A robot follows its load by a wheel on a long, cranked steel arm. Design the arm's first length.

It starts square on a vertical steel flange. Datum is the point where its axis meets that flange. The axis runs level for 197 mm, then meets the next length, which turns 27° sideways and is cut from whatever section you choose.

On the flange, stay within 41 mm to one side, 34 mm to the other, 19 mm up and 44 mm down, to clear screw heads and edges. An inductive switch looks down from 17 mm above the axis, with a range of 4 mm, and must see the arm pass.

The worst load is a level push of 300 N at the wheel, 685 mm from datum. The wheel and its spindle weigh about 4 kg. 300 a year.

The main load is level, so the section should be wide rather than high. Rectangular tube of 50 x 30 x 3 mm, laid flat, has about 5,100 mm³ against sideways bending. The push makes 300 x 0.685 = 206 Nm, so the stress at the flange is 40 MPa.

Laid this way its top is 15 mm above the axis. That puts a flat steel face 2 mm under the switch, half its range, so no separate target is needed. It also fits between the flange's screws.

The tube is sawn: square at the flange and at 13.5° at the other end, half of the 27° turn. The next tube gets the same cut, so both mouths match and the weld runs round an even joint. S235 tube is cheap and welds well; powder coating protects it with the rest of the arm.

CAD program (FreeCAD, mm):

```python
"""Feeler root tube."""

import math
import FreeCAD as App
import Part
from FreeCAD import Vector

BEAM = 90
FEELER_TUBE = (50, 30, 3)
FEELER_KNEE = -250
FEELER_TURN = 27
FLANGE_T = 8


def rounded_bar(x, length, w, h, radius):
    bar = Part.makeBox(length, w, h, Vector(x, -w / 2, -h / 2))
    edges = [e for e in bar.Edges if e.BoundBox.XLength > length / 2]
    return bar.makeFillet(radius, edges)


def box_section(x, length, w, h, wall):
    outer = rounded_bar(x, length, w, h, 2 * wall)
    inner = rounded_bar(x, length, w - 2 * wall, h - 2 * wall, wall)
    return outer.cut(inner)


length = -FEELER_KNEE - BEAM / 2 - FLANGE_T
mitre = -FEELER_TURN / 2

tube = box_section(-20, length + 40, *FEELER_TUBE)

# square at the start, mitred at the end
w, h, wall = FEELER_TUBE
slant = w * math.tan(math.radians(mitre))
outline = Part.makePolygon([
    Vector(0, -w, -h),
    Vector(length - slant, -w, -h),
    Vector(length + slant, w, -h),
    Vector(0, w, -h),
    Vector(0, -w, -h),
])
envelope = Part.Face(outline).extrude(Vector(0, 0, 2 * h))

result = tube.common(envelope)
Part.show(result)
```
